- Ties together the tops of a quadcopter's four diagonal arms and carries its electronics. Twelve a year, for dry weather.
- From the centre, y to the rear, each arm offers M2.5 threads 36 mm out, 8 to each side, and 55 mm out, 12 to each side. Beyond 61.5 mm the arm rises above the plate's seat.
- Two M2.5 screws at x ±10, y 31.3 hold a mast's stay below.
- Two M3 bolts at x ±9, y −37.5 hold a receiver's stalk.
- Rubber dampers 45 mm out on the diagonals have 9 mm heads that reach 1.5 mm down into the plate.
- A regulator, x 40 to 54, is tied down by a 2.5 mm band that passes its inner side; a 2.4 mm lead comes up at x −37.5.
- At full thrust each arm pushes inward with 45 N.

The arms load this plate in its own plane, where a thin sheet is strong: 45 N is little for 1.6 mm of FR4. It is routed from plain laminate, without a circuit.

Each arm gets a tip 30 mm wide that ends 61 mm out, 0.5 mm short of the arm's step. Between tips the edge curves in to 46 mm.

One slot pattern, 28 x 4.5 mm at 37.5 mm on each axis, does three jobs: it takes the stalk's bolts, the regulator's tie and the power lead. The regulator overhangs the edge, so the tie loops from the slot round the rim.

Slots 18 x 11 mm on the diagonals give the 9 mm damper heads 1 mm of room to each side. The 2.7 mm holes for the stay sit between two rows of slots, with about 2.5 mm of laminate to either side. A 27 mm bore, four wider slots, eight 3.2 mm spare holes and sixteen 2.7 mm holes over the arms' threads complete the plate.

The model, in CadQuery:

```python
"""Upper plate."""

import math
import cadquery as cq

ARM_ANGLES = (225, 315, 45, 135)  # near left, near right, far right, far left
PCB = 1.6
INNER_HOLE = (36, 8)
OUTER_HOLE = (55, 12)
ROOT_SLOT = (47, 18, 11)  # distance along the diagonal, length, width
UPPER_TIP, UPPER_TIP_W, UPPER_WAIST, UPPER_SLOT_R = 61, 15, 46, 37.5
UPPER_BORE, UPPER_SLOTS = 27, ((22.5, 26, 10), (UPPER_SLOT_R, 28, 4.5))  # distance, length, width
UPPER_SPARE_HOLES, SPARE_HOLE_D = ((31.3, 0), (24, 45)), 3.2  # distance, first angle
PLATE_HOLE = 2.7
STAY_X = 10
STAY_Y = UPPER_SPARE_HOLES[0][0]


def pair(hole):
    return [(hole[0], side * hole[1]) for side in (1, -1)]


def turned(point, angle):
    c, s = math.cos(math.radians(angle)), math.sin(math.radians(angle))
    return (point[0] * c - point[1] * s, point[0] * s + point[1] * c)


def on_arms(hole):
    """Where a pair of holes of each arm lies in the frame."""
    return [turned(p, angle) for angle in ARM_ANGLES for p in pair(hole)]


STAY_AT = [(side * STAY_X, STAY_Y) for side in (1, -1)]

plan = cq.Workplane("XY").moveTo(*turned((UPPER_TIP, -UPPER_TIP_W), ARM_ANGLES[0]))
for angle in ARM_ANGLES:
    plan = plan.lineTo(*turned((UPPER_TIP, UPPER_TIP_W), angle)).threePointArc(
        turned((UPPER_WAIST, 0), angle + 45), turned((UPPER_TIP, -UPPER_TIP_W), angle + 90)
    )

plate = plan.close().extrude(PCB).edges("|Z").fillet(3)
plate = plate.faces(">Z").workplane(origin=(0, 0, 0)).hole(UPPER_BORE)
for distance, length, width in UPPER_SLOTS:
    plate = plate.polarArray(distance, 0, 360, 4).slot2D(length, width, 90).cutThruAll()
plate = plate.polarArray(ROOT_SLOT[0], 45, 360, 4).slot2D(*ROOT_SLOT[1:]).cutThruAll()
for distance, angle in UPPER_SPARE_HOLES:
    plate = plate.polarArray(distance, angle, 360, 4).hole(SPARE_HOLE_D)
plate = plate.pushPoints(on_arms(INNER_HOLE) + on_arms(OUTER_HOLE) + STAY_AT).hole(PLATE_HOLE)

result = plate
```
